A robot arm's cable harness is held at five places, each time in a slit rubber block. This part presses the block onto its seat.

- Block: 40 mm wide, 26 mm long, 39.5 mm high when free. It grips the cables when squeezed to 38 mm, and then pushes back with about 150 N.
- Seat: flat, with two M5 threads 60 mm apart, centred on the block.
- Two of the seats lie in pockets 80 mm wide.
- The harness tugs at it with every move; cables and hands touch its edges.
- Needed: 7,500 a year, all alike.

I bend a strip of DC01 steel into a top hat: two feet, two walls and a roof. At 7,500 a year a multi-slide makes it quickly from 20 mm coil: it punches the holes, cuts the strip off and bends it. This soft sheet takes tight bends.

The inside is 40 mm wide and 38 mm high, so the feet reach the seat just when the block has its squeeze. The screws can't overtighten the cables. The strip is 20 mm wide and the block stands out 3 mm at either end, which keeps the steel edges off the cables.

At 2 mm thickness the roof bends with 150 × 40 / 8 = 750 N·mm on a section modulus of 13.3 mm³, or 56 MPa, well within this steel. The feet end 37 mm from the middle, inside the pocket. Their 5.5 mm holes leave the screw heads clear of the bends, which have 2 mm inside radius. Tumbling breaks the edges before painting.

CAD program (build123d, mm):

```python
"""Clamp saddle."""

from build123d import *

SCREW = {3: (0.5, 3.4, 5.5, 2.5), 4: (0.7, 4.5, 7, 3), 5: (0.8, 5.5, 8.5, 4), 6: (1, 6.6, 10, 5), 8: (1.25, 9, 13, 6),
         10: (1.5, 11, 16, 8), 12: (1.75, 13.5, 18, 10), 16: (1.5, 18, 24, 14)}  # pitch, clearance hole, head, key
BLOCK = (40, 20, 38)
SADDLE_T = 2
SADDLE_HALF = 37
SADDLE_HOLE = 30


def bent(line, thickness, radius):
    """The section of bent sheet: line is its left face, radius the inside of each bend."""
    points = [Vector(*p) for p in line]
    ways = [(b - a).normalized() for a, b in zip(points, points[1:])]
    normals = [Vector(w.Y, -w.X) for w in ways]
    mitres = [normals[0], *((a + b) / (1 + a.dot(b)) for a, b in zip(normals, normals[1:])), normals[-1]]
    backs = [p + m * thickness for p, m in zip(points, mitres)]
    face = Face(Wire.make_polygon([*points, *backs[::-1]]))
    for k in range(1, len(points) - 1):
        left = ways[k - 1].cross(ways[k]).Z > 0
        for corner, r in ((points[k], radius + thickness * (not left)), (backs[k], radius + thickness * left)):
            face = face.fillet_2d(r, [face.vertices().sort_by_distance(corner)[0]])
    return face


def top_hat(foot, half, high):
    return [(foot, 0), (half, 0), (half, high), (-half, high), (-half, 0), (-foot, 0)]


with BuildPart() as saddle:
    extrude(Plane.XZ * bent(top_hat(SADDLE_HALF, BLOCK[0] / 2, BLOCK[2]), SADDLE_T, 2), BLOCK[1] / 2, both=True)
    with GridLocations(2 * SADDLE_HOLE, 0, 2, 1):
        Hole(SCREW[5][1] / 2)

result = saddle.part
```
